A jaw crusher's toggle pushes its rear block backward and also upward. This plate, on the left side wall, holds the block's left side down, and a stud in the block clamps to it.

Depths are from the frame's front.

- Side wall: 340 mm from the centre line. A cross web closes the rear at depth 1335 mm.
- Block: its flat top meets the plate's underside, 416.75 mm above the sole. The front of that flat moves between depths 1116 and 1060 mm.
- Stud: M20, 90 mm from the wall, at depth 1191 mm when the block is fully back. The block slides 55.8 mm forward from there and must then be stopped.
- Shims 380 mm wide lift out upward along the centre line.
- Two gussets, 140 mm apart, brace the plate from above. The gap between them runs from depth 1095 to 1235 mm.
- Lift: 148 kN at every bite.
- No machining inside the finished frame.
- 60 a year.

The plate has to cover the block's flat top at every setting without closing the shims' way out. It runs from the web to depth 1050 mm, 285 mm in all, which is 10 mm beyond the flat at its furthest forward. It reaches 140 mm from the wall and so passes the shims with 10 mm to spare.

A slot 22 mm wide and 77.8 long lets the stud travel. Its front end meets the stud after 55.8 mm and stops the block, so no separate stop is needed. The slot is milled while the plate is loose.

The slot lies between the gussets, where the plate is weakest. If the whole lift pressed there, a thickness of 31.75 mm would see 148 000 × 140 / 8 / ((140 − 22) × 31.75² / 6) = 131 MPa. I take S355 for that. The outline is cut from plate, and the underside stays as rolled.

CAD program (OpenSCAD, mm):

```openscad
// Left clamp plate. Holds the block down against the toggle's thrust; x runs from the wall inward,
// y rearward from depth 1050, and z up from the underside, 416.75 above the sole.

$fn = 96;

T6 = 6.35;
T32 = 31.75;
CLAMP_STUD_D = 20;
CLEAR = 22;  // clearance hole for the clamp stud
WALL_IN = 340;
BEAM_Y = 1335;
WAY_T = T32;  // the plate stays as rolled, and is welded in over a dummy block
SHIMS = 3;
MOST_SHIMS = 8;  // none give a closed setting of 102, eight of 42
SHIM_ROOM = 5;  // the block goes so much further, to let the last shim drop in
CLAMP_Y = 1050;
CLAMP_W = 140;
CLAMP_STUD_X = 250;
CLAMP_STUD_Y = 1172;
TRAVEL = MOST_SHIMS * T6 + SHIM_ROOM;
CLAMP_SLOT_AT = [
    WALL_IN - CLAMP_STUD_X,
    CLAMP_STUD_Y - CLAMP_Y + SHIMS * T6 + (CLEAR - CLAMP_STUD_D - TRAVEL) / 2
];  // its front end stops the block

// Slot along y, centred on the origin
module slot(travel, d) {
    hull()
        for (y = [-travel / 2, travel / 2])
            translate([0, y]) circle(d = d);
}

linear_extrude(height = WAY_T)
    difference() {
        square([CLAMP_W, BEAM_Y - CLAMP_Y]);
        translate(CLAMP_SLOT_AT) slot(TRAVEL, CLEAR);
    }
```
